The front half of a drone's tilting camera housing, this part meets a rear half in the plane of the tilt axis, from which all sizes run. It holds an 8 × 8 × 2.7 mm camera module with a 4.4 mm lens 2.9 mm above the axis, clears a servo that reaches 3.1 mm forward (x −4.5 to 8.5, z −3.1 to 10.4), takes the rear half's two 1.4 mm thread-forming screws, which reach 3.9 mm in, at x −8.2, z 7.7 and x 5.5, z −5.4, and turns 90° downward in 8.6 mm bearings, which are holes in 1.1 mm walls that start 18.5 mm each side of the middle, with open room behind them out to 21.2 mm. A 4.8 mm axle enters on the right (+x, seen from ahead), and the camera's flat lead, 3.5 mm wide with a 5.5 mm tail, leaves with the servo's three 0.4 mm leads on the left, where end stops (one 1.5 mm above the axis, from 4.2 mm ahead; one 1.5 mm behind it, from 4.0 mm below) must hold against the servo's 8 mN·m; a wall stands 17.6 mm behind the axis and a ceiling 15.2 mm above. Output is 100,000 a year.

Parting the housing at the tilt axis gives this half open half-trunnions, so the flat lead can be laid in and not threaded. It is black ABS with 1.1 mm walls, drawn straight forward. As a solid bar of about 3.1 × 4.3 mm the yoke would show sink marks and slow the moulding, so a groove 0.8 mm wide and 3 mm deep runs along its parting face and leaves walls of 0.9 to 1.3 mm. It ends 1.1 mm below the trunnions' bores, so that no lead can slip into it.

The journals are 8.4 mm across and end 20.9 mm out. Their 6.4 mm bore clears the axle on one side and passes the leads on the other, even the 5.5 mm tail. On the left journal a lug reaches 5.5 mm from the axis and meets the stops; 8 mN·m presses it with only about 1.7 N.

The module sits in a close square seat with its back 3.3 mm ahead of the axis, just clear of the servo. Ahead of it the lens looks through a 4.6 mm hole at the bottom of a stepped, widening recess 3.4 mm deep behind the front lip, which keeps the lens off a table; a fingertip still reaches it, as the recess is 14 × 19 mm at its mouth. Two bosses take the screws from behind. The lower one by itself would stand only 0.2 mm off the housing's floor, which would leave a knife edge of steel in the mould, so a web 3 mm wide fills that gap; the steel beside it is at least 1 mm thick. Ahead of the screw's hole, boss, web and floor together are about 4.5 mm thick, so a shallow sink may show underneath. A U-shaped yoke below links the trunnions and stays 1.7 mm off the rear wall when the camera looks down.

The model, in CadQuery:

```python
"""Camera front, placed as in the drone: the tilt axis runs along x at y = -68, z = 27.5.
Forward is -y, up is +z, and "right" is +x, as seen from ahead."""

from math import radians, sin, tan
import cadquery as cq

SIDES = (1, -1)
THIN = 1.1
DRAFT, RIB_DRAFT = 1.0, 0.6
PLAY = 0.15
SMALL_PILOT = 1.1
SMALL_BOSS = 3.2
TILT_Y, TILT_Z, LENS_Z, CASE_Z = -68.0, 27.5, 30.4, 30.1
CASE = (9.4, 10.9, 13.3)
CASE_FRONT_Y = -79.5
BEZEL, BEZEL_FLOOR, BEZEL_Y, BEZEL_STEPS = (7.8, 7.2, 9.6), (5.3, 3.5, 5.9), (-78.5, -75.1), 8
YOKE = [(17.7, TILT_Z), (17.7, 17.7, 2), (11.7, 11.6, 2)]
YOKE_IN = [(10.2, 14.3, 1.5), (14.5, 18.9, 1.5), (14.5, TILT_Z)]
YOKE_HALF, YOKE_BOSS_R, YOKE_BOSS_FRONT = 4.3, 5.8, 7.4
# Cores the right half of the yoke, from below the trunnion's bore to the hollow boss in the middle
YOKE_GROOVE = [(16.5, 23.2), (16.5, 18.1), (11.1, 12.55), (6.0, 12.55), (6.0, 13.35), (10.8, 13.35), (15.7, 18.45), (15.7, 23.2)]
YOKE_GROOVE_DEPTH = 3.0
SLEEVE_D, JOURNAL_D, JOURNAL_X, TRUNNION_BORE = 10.0, 8.4, 20.9, 6.4
LUG_R, LUG_HALF, LUG_T = 5.5, 1.5, 1.0  # the lug on the left journal that meets the end stops
CASE_SCREWS = [(-8.2, 35.2), (5.5, 22.1)]
MODULE, MODULE_Y = 8.0, (BEZEL_Y[1] + THIN, -71.3)
SERVO_X = (-4.5, 8.5)
CHEEK_X = (18.5, 27.3)


def rect(a0, a1, b0, b1, r=0):
    return [(a0, b0, r), (a1, b0, r), (a1, b1, r), (a0, b1, r)]


def square(a, b, half_a, half_b, r=0):
    return rect(a - half_a, a + half_a, b - half_b, b + half_b, r)


def flip(points, side):
    return [(side * p[0], *p[1:]) for p in points]


def inset(points, by):
    """The outline moved inward; corner radii follow."""
    flat = [cq.Vector(p[0], p[1]) for p in points]
    turn = 1 if sum(a.cross(b).z for a, b in zip(flat, flat[1:] + flat[:1])) > 0 else -1
    out = []
    for k, p in enumerate(points):
        a, b = (flat[k] - flat[k - 1]).normalized(), (flat[(k + 1) % len(flat)] - flat[k]).normalized()
        q = flat[k] + cq.Vector(-a.y - b.y, a.x + b.x) * (turn * by / (1 + a.dot(b)))
        r = p[2] if len(p) > 2 else 0
        out.append((q.x, q.y, r and max(r - by * turn * (1 if a.cross(b).z > 0 else -1), 0.15)))
    return out


def outline(plane, points):
    """A closed wire through (a, b) or (a, b, corner radius), drawn on the workplane."""
    at, corners = [cq.Vector(p[0], p[1]) for p in points], []
    for k, p in enumerate(points):
        a, b = (at[k - 1] - at[k]).normalized(), (at[(k + 1) % len(at)] - at[k]).normalized()
        if len(p) > 2 and p[2]:
            half = a.getAngle(b) / 2
            corners.append([at[k] + a * (p[2] / tan(half)), at[k] + (a + b).normalized() * (p[2] / sin(half) - p[2]), at[k] + b * (p[2] / tan(half))])
        else:
            corners.append([at[k]])
    wire = plane.moveTo(corners[-1][-1].x, corners[-1][-1].y)
    for c in corners:
        wire = wire.lineTo(c[0].x, c[0].y)
        if len(c) > 1:
            wire = wire.threePointArc((c[1].x, c[1].y), (c[2].x, c[2].y))
    return wire.close()


def loft(*sections):
    return cq.Workplane(obj=cq.Solid.makeLoft([s.val() for s in sections], True))


def prism(points, y0, y1, draft=DRAFT):
    """Has the outline at y0 and narrows toward y1 (widens, if the draft is negative)."""
    end = inset(points, abs(y1 - y0) * tan(radians(draft)))
    return loft(outline(cq.Workplane("XZ", origin=(0, y0, 0)), points), outline(cq.Workplane("XZ", origin=(0, y1, 0)), end))


def peg(x, z, y0, y1, d, draft=RIB_DRAFT):
    """A round boss or core pin along y, d across at y0."""
    length = abs(y1 - y0)
    at, way = cq.Vector(x, y0, z), cq.Vector(0, 1 if y1 > y0 else -1, 0)
    if draft:
        return cq.Workplane(obj=cq.Solid.makeCone(d / 2, d / 2 - length * tan(radians(draft)), length, at, way))
    return cq.Workplane(obj=cq.Solid.makeCylinder(d / 2, length, at, way))


def pilot(x, z, y0, y1, d):
    """The hole for a thread-forming screw, with its lead-in."""
    return peg(x, z, y0, y1, d, 0).union(peg(x, z, y0, y0 + (0.25 if y1 > y0 else -0.25), d + 0.45, 45))


def rod(x0, x1, d):
    """A cylinder on the tilt axis."""
    return cq.Workplane("YZ", origin=(x0, TILT_Y, TILT_Z)).circle(d / 2).extrude(x1 - x0)


def barrel(size, y, z=CASE_Z, by=0.0):
    flat, high, wide = size[0] - 0.6 * by, size[1] - by, size[2] - by
    return (
        cq.Workplane("XZ", origin=(0, y, z))
        .moveTo(-flat, high)
        .lineTo(flat, high)
        .threePointArc((wide, 0), (flat, -high))
        .lineTo(-flat, -high)
        .threePointArc((-wide, 0), (-flat, high))
        .close()
    )


def yoke_boss(wall=0.0):
    half, front = YOKE_BOSS_R - wall, TILT_Y - (YOKE_BOSS_FRONT - wall)
    points = [(-half, TILT_Y), (half, TILT_Y), (half - 0.1, front, half - 0.3), (0.1 - half, front, half - 0.3)]
    low, high = YOKE[-1][1] + wall, CASE_Z - CASE[1] + 0.8 + wall
    boss = outline(cq.Workplane("XY", origin=(0, 0, low - 1)), points).extrude(high - low + 1)
    return boss.intersect(prism(rect(-9, 9, low, 30), TILT_Y, TILT_Y - 9))


def trunnions_and_yoke():
    """The half of the trunnions and of the yoke that lies ahead of the tilt axis."""
    half = cq.Workplane(origin=(-30, TILT_Y - 12, 0)).box(60, 12, 50, centered=False)
    steps = [(CASE[2] - 1.2, YOKE[0][0], SLEEVE_D), (YOKE[0][0], CHEEK_X[0] - PLAY, JOURNAL_D + 1), (CHEEK_X[0] - PLAY, JOURNAL_X, JOURNAL_D)]
    frame = YOKE + flip(YOKE, -1)[::-1] + flip(YOKE_IN, -1)[::-1] + YOKE_IN
    body = prism(inset(frame, 0.04), TILT_Y, TILT_Y - YOKE_HALF).union(yoke_boss())
    for s in SIDES:
        for a, b, d in steps:
            body = body.union(rod(s * a, s * b, d).intersect(half))
    return body


mouth, floor = BEZEL_Y
part = loft(barrel(CASE, TILT_Y), barrel(CASE, CASE_FRONT_Y + 0.6, by=0.2), barrel(CASE, CASE_FRONT_Y, by=0.55))
part = part.union(trunnions_and_yoke())
part = part.union(
    cq.Workplane(origin=(-JOURNAL_X, TILT_Y - LUG_R, TILT_Z - LUG_HALF)).box(LUG_T, LUG_R, 2 * LUG_HALF, centered=False)
)
for s in SIDES:
    part = part.cut(prism(flip(YOKE_GROOVE, s), TILT_Y, TILT_Y - YOKE_GROOVE_DEPTH, RIB_DRAFT))
hollow = (
    loft(barrel(CASE, TILT_Y, by=THIN), barrel(CASE, mouth + THIN, by=THIN + 0.17))
    .union(yoke_boss(THIN))
    .cut(loft(barrel(BEZEL, mouth + 0.5, LENS_Z, -1.2), barrel(BEZEL_FLOOR, floor + THIN, LENS_Z, -0.8)))
)
part = part.cut(hollow)

# Seat for the camera module, and screw bosses
part = part.union(prism(square(0, LENS_Z, MODULE / 2 + 1.35, MODULE / 2 + 1.35), MODULE_Y[1] - 0.6, floor - 1, -RIB_DRAFT))
part = part.cut(prism(square(0, LENS_Z, MODULE / 2 + 0.08, MODULE / 2 + 0.08), MODULE_Y[0], TILT_Y, -RIB_DRAFT))
for x, z in CASE_SCREWS:
    part = part.union(peg(x, z, TILT_Y, mouth + 0.6, SMALL_BOSS, -RIB_DRAFT))
# Web that fills the narrow gap between the lower boss and the floor
(x, z), half = CASE_SCREWS[1], SMALL_BOSS / 2 - 0.1
part = part.union(prism(rect(x - half, x + half, CASE_Z - CASE[1] + THIN / 2, z), TILT_Y, mouth + 0.6, -RIB_DRAFT))

# Lip, and the stepped bezel round the lens
part = part.cut(loft(barrel(CASE, CASE_FRONT_Y, by=1.45), barrel(CASE, mouth, by=1.7)))
for k in range(BEZEL_STEPS):
    size = [a + (b - a) * k / (BEZEL_STEPS - 1) for a, b in zip(BEZEL, BEZEL_FLOOR)]
    part = part.cut(barrel(size, mouth, LENS_Z).extrude((mouth - floor) * (k + 1) / BEZEL_STEPS))
part = part.cut(peg(0, LENS_Z, -80, TILT_Y, 4.6, 0))

# The right trunnion bore clears the tilt axle; the left one takes the leads of the camera and of the servo
for start, end in ((SERVO_X[1], 22), (-8.1, -22)):
    part = part.cut(rod(start, end, TRUNNION_BORE))
for x, z in CASE_SCREWS:
    part = part.cut(pilot(x, z, TILT_Y, TILT_Y - 5.5, SMALL_PILOT))

result = part
```
